Each doorway of an air shower needs a rebate down both jambs for the door to seal against. Sizes in mm, from the cabinet's end face and the chamber wall.

- The shut leaf is 45 thick and flush with the end face. A rubber strip, 12 wide, sits on the rebate and seals a gap of 5 to the leaf.
- The wall's seam, 55 from the end face, must be covered.
- The floor's upturned edge begins 71 from the end face.
- On the hinge side, a drop seal's plunger presses with 30 N on the rebate, 20 out from the wall, 35 above the screed and 55 from the end face.
- Height: from the floor sheet at 2 to the lintel at 1960. 
- It is in the chamber, wiped with 70% isopropanol.
- 480 a year, the same for all jambs.

Square tube does all of this without a fold: 20 x 20 x 1.5 in S235, sawn to length, welded to the wall and powder-coated with the cabinet.

The leaf's inner face is 45 from the end face, and the seal needs a gap of 5, so the tube starts at 50. It ends at 70, which covers the seam at 55 and stays 1 clear of the floor's upturned edge. Standing 20 out from the wall, it has room for the 12 wide strip and meets the drop seal's plunger where that expects it. The plunger's 30 N is little for a tube welded along a wall.

Closed sides leave nothing to catch a wiping cloth. But the tube's rounded corners leave a groove along the wall on both sides, which catches dust between the weld stitches; it must be filled with silicone sealant after coating. The bore is the other weak point, since powder doesn't reach far into it, so the ends are capped. Between floor and lintel there is 1958; a length of 1956 leaves 1 at each end for the cap's 0.8 lip.

The part in OpenSCAD (millimetres):

```openscad
// Door stop. Rebate on the jamb, over the seam of wall and end panel
// z = 0 is its lower end, 3 above the screed; its axis stands 60 from the end face and 10 from the wall

$fn = 96;

HEIGHT = 2140;
ROOF_H = 150;
CABINET_H = HEIGHT - ROOF_H;
PLATE = 2;
STOP_SIZE = 20;
STOP_WALL = 1.5;
TUBE_GAP = 1;
LINTEL_H = 30;
CEILING_Z = CABINET_H - LINTEL_H;
STOP_L = CEILING_Z - PLATE - 2 * TUBE_GAP;

module rounded_rectangle(width, height, radius) {
    offset(r = radius)
        square([width - 2 * radius, height - 2 * radius], center = true);
}

module box_section(width, height, wall) {
    difference() {
        rounded_rectangle(width, height, 1.5 * wall);
        rounded_rectangle(width - 2 * wall, height - 2 * wall, 0.5 * wall);
    }
}

linear_extrude(height = STOP_L)
    box_section(STOP_SIZE, STOP_SIZE, STOP_WALL);
```
